One propeller on each drone we make gets a small decorative dome over its screw, in the spot where a buyer looks first. That makes 100,000 a year.

The propeller is polypropylene, and its hub is 8.4 mm across. In its flat top is a round recess, 6.2 mm wide and 2.5 mm deep. A screw head sits on the recess's floor in the middle, 3.2 mm across and 1.3 mm high.

The hub spins at up to 7,000 rpm, so your part must run true and stay on, in flight and in a tumble. A parent still has to get at the screw now and then, with nothing more than a fingernail to take the dome off. When the drone is folded, the hub of the rear propeller on the same side faces this one, 9.4 mm away, and your part must stay clear of it. Within that, only good looks limit the height above the hub.

It has to hold by itself and yet come off by hand, so I use a press fit. A spigot of 6.3 mm goes into the 6.2 mm recess. I estimate that it pulls off with about 23 N, which is a lot for a nail and must be tried.

The part is ABS, which moulds cleanly and takes chrome plating well. The dome is 8.8 mm across and covers the hub's edge all round; it stands 4.6 mm high, which leaves 4.8 mm to the hub that faces it when the drone is folded.

The spigot is a ring with a wall of about 1.1 mm, and its 4.1 mm bore clears the screw head. It stops 0.2 mm short of the recess's floor, so the rim seats on the hub. A bevel at its end starts the press.

Two notches under the rim, 3 mm wide and 0.8 mm high, let a nail in. They lie opposite each other, which keeps the cap in balance.

The part in CadQuery (millimetres):

```python
"""Hub cap. The hub's flat top lies at z = 49, and the dome rises from it toward +z."""

import cadquery as cq

HUB_TOP = 49
RECESS_D = 6.2
RECESS_Z = 46.5
HUB_CAP_D, HUB_CAP_H, HUB_CAP_GRIP = 8.8, 4.6, 0.1
NAIL_NOTCH = (3.4, 3, 0.8)  # under the cap's rim: from this radius, wide, high


def nail_notches():
    start, wide, high = NAIL_NOTCH
    middle = (start + HUB_CAP_D) / 2
    return (
        cq.Workplane("XY", origin=(0, 0, HUB_TOP))
        .pushPoints([(0, middle), (0, -middle)])
        .rect(wide, HUB_CAP_D - start)
        .extrude(high, taper=5)
    )


r, spigot = HUB_CAP_D / 2, (RECESS_D + HUB_CAP_GRIP) / 2
cap = (
    cq.Workplane("XZ")
    .moveTo(0, HUB_TOP + HUB_CAP_H - 1.6)
    .lineTo(spigot - 1.4, HUB_TOP + 1.6)
    .lineTo(spigot - 1.1, RECESS_Z + 0.2)
    .lineTo(spigot - 0.2, RECESS_Z + 0.2)
    .lineTo(spigot, RECESS_Z + 0.5)
    .lineTo(spigot, HUB_TOP)
    .lineTo(r, HUB_TOP)
    .spline(
        [(0.7 * r, HUB_TOP + 0.6 * HUB_CAP_H), (0, HUB_TOP + HUB_CAP_H)],
        tangents=[(-0.1, 1), (-1, 0.35)],
        includeCurrent=True,
    )
    .close()
    .revolve(360, (0, 0, 0), (0, 1, 0))
    .cut(nail_notches())
)

result = cap
```
